When a robot joint parks, a pawl drops into this wheel and locks the motor's 2 mm rear shaft, which stands 3.4 mm above a circuit board. The pawl's tip is 0.7 mm wide and lies 0.05 to 0.85 mm above the board; it moves from 5.62 mm to 4.6 mm from the shaft's axis. The pawl's arm, at the same height, then comes within 5.42 mm of the axis. It may engage at up to 300 rpm, and then holds at most 17 mN m. The motor is geared 401 to 1, and the joint's parking positions should be no more than 0.1° apart. An insulating ring of 4.4 mm bore fits round the wheel above its toothed part. The yearly number is 96.

Eighteen slots stop the shaft every 20°, or 0.05° at the joint. The disc is 10.4 mm across, so the withdrawn pawl clears it by 0.42 mm, and the engaged pawl's arm by 0.22 mm.

Slots 1 mm wide give the 0.7 mm tip room to drop in. They keep full width down to 4.5 mm radius, just below the pawl's deepest point, and end in a round. The teeth are 0.57 mm thick there. The load is 17 / 4.9 = 3.5 N, so strength is ample; the edges are the concern, and stainless 420 is hardened against wear.

The disc is 0.8 mm thick. A hub of 4.37 mm brings the length to 3 mm, for a long bond on the shaft: 17 N over 19 mm² is 0.9 MPa. The part is turned and reamed to 2.03 mm, then slotted.

The model, in build123d:

```python
"""Parking gear. z = 0 is the toothed disc's underside, which stands 0.15 mm above the circuit board."""

import math
from build123d import *

def polar(radius, angle, centre=(0, 0)):
    return centre[0] + radius * math.cos(math.radians(angle)), centre[1] + radius * math.sin(math.radians(angle))


BOND_GAP = 0.03
GLUE_BORE = 2.03
PARKING_R, PARKING_SLOTS, SLOT_W, SLOT_END = 5.2, 18, 1, 4.5
PARKING_T = 0.8
PARKING_HUB = 4.4
PARKING_LENGTH = 3


def rod(d, start, end, at=(0, 0)):
    """A plain cylinder along z."""
    return Solid.make_cylinder(d / 2, abs(end - start), Plane((*at, min(start, end))))


def bar(start, end, radius):
    with BuildSketch() as sketch:
        SlotArc(Edge.make_line(start, end), 2 * radius)
    return sketch.sketch


def parking_slots():
    return [(polar(SLOT_END, 360 * k / PARKING_SLOTS), polar(PARKING_R + SLOT_W, 360 * k / PARKING_SLOTS)) for k in range(PARKING_SLOTS)]


with BuildPart() as part:
    with BuildSketch():
        Circle(PARKING_R)
        add([bar(*ends, SLOT_W / 2) for ends in parking_slots()], mode=Mode.SUBTRACT)
    extrude(amount=PARKING_T)
    add(rod(PARKING_HUB - BOND_GAP, PARKING_T, PARKING_LENGTH))
    add(rod(GLUE_BORE, 0, PARKING_LENGTH), mode=Mode.SUBTRACT)

result = part.part
```
